- Runs through a worm gearbox and tilts a swing frame at each end, through 180°.
- Datum: the gearbox's middle.
- Gearbox: hollow shaft, bore 40 mm, 140 mm long, with a 12 mm keyway.
- Against each end of it stands a hub, bore 40 mm, 88 mm long, also with a 12 mm keyway. Both hubs must be drawn tight against the gearbox from outside and come off for service.
- The two frames have to point the same way.
- Each frame with its load weighs 62 kg, centred 225 mm from the middle.
- Torque: 365 N m in all, half to each side; twice that at peak.
- Oil inside, slurry mist outside. Volume: 120 a year.

A frame's weight bends the shaft most where it leaves the gearbox, 70 mm from the middle: 610 N × 0.155 m = 95 N m. On 40 mm that is 15 MPa, with another 15 MPa of shear from 183 N m. The shaft itself is lightly loaded, and the bores fix its diameter anyway.

The keyways are the harder case. A 50 mm key in each hub bears on about 38 × 3 mm, so 183 N m presses with 80 MPa, and a peak with 160. I choose 42CrMo4 so that the keyway's edges don't roll over as the load reverses. The middle keyway is 100 mm long because it takes both halves.

All three keyways are milled in one line, which keeps the frames parallel. The shaft is turned to 39.96 mm, to slide in by hand. At 314 mm it is 2 mm shorter than gearbox and hubs together, so a washer on the M12 thread in each end pulls on the hub and not on the shaft.

The part in FreeCAD (millimetres):

```python
"""Tilt shaft."""

import math
import FreeCAD as App
import Part
from FreeCAD import Vector

LEAD_IN = 1  # chamfer of bores, spigots and shaft ends
PITCH = {3: 0.5, 4: 0.7, 5: 0.8, 6: 1, 8: 1.25, 10: 1.5, 12: 1.75, 16: 2, 20: 2.5}
SHAFT_D, SHAFT_PLAY = 40, 0.04
KEY_W = 12
KEY_IN_SHAFT = 5
TILT_SHAFT_L, TILT_KEY_L, HUB_KEY_L, HUB_KEY_Y = 314, 100, 50, 118
UP = Vector(0, 0, 1)
DOWN = Vector(0, 0, -1)


def bore(shape, place, way, d, depth):
    return shape.cut(Part.makeCylinder(d / 2, depth, place, -way))


def drill(shape, place, way, d, depth):
    """A blind hole that ends in the point of a 118 degree drill."""
    shape = bore(shape, place, way, d, depth)
    point = Part.makeCone(d / 2, 0, d / 2 * math.tan(math.radians(31)), place - way * depth, -way)
    return shape.cut(point)


def tap(shape, place, way, d, depth):
    """A blind thread, drilled three pitches deeper."""
    shape = drill(shape, place, way, round(d - PITCH[d], 1), depth + 3 * PITCH[d])
    return bore(shape, place, way, d, depth)


def keyway(x, z, length, width, depth):
    r = width / 2
    h = length / 2 - r
    a, b = Vector(x, -r, z - h), Vector(x, -r, z + h)
    c, d = Vector(x, r, z + h), Vector(x, r, z - h)
    slot = Part.Wire([
        Part.LineSegment(a, b).toShape(),
        Part.Arc(b, Vector(x, 0, z + h + r), c).toShape(),
        Part.LineSegment(c, d).toShape(),
        Part.Arc(d, Vector(x, 0, z - h - r), a).toShape(),
    ])
    return Part.Face(slot).extrude(Vector(-depth, 0, 0))


TILT_KEYS = ((0, TILT_KEY_L), (-HUB_KEY_Y, HUB_KEY_L), (HUB_KEY_Y, HUB_KEY_L))

shaft = Part.makeCylinder((SHAFT_D - SHAFT_PLAY) / 2, TILT_SHAFT_L, Vector(0, 0, -TILT_SHAFT_L / 2))
shaft = shaft.makeChamfer(LEAD_IN, [e for e in shaft.Edges if isinstance(e.Curve, Part.Circle)])
for z, length in TILT_KEYS:
    shaft = shaft.cut(keyway(SHAFT_D / 2, z, length, KEY_W, KEY_IN_SHAFT))
for way in (UP, DOWN):
    shaft = tap(shaft, way * (TILT_SHAFT_L / 2), way, 12, 28)

result = shaft
Part.show(result)
```
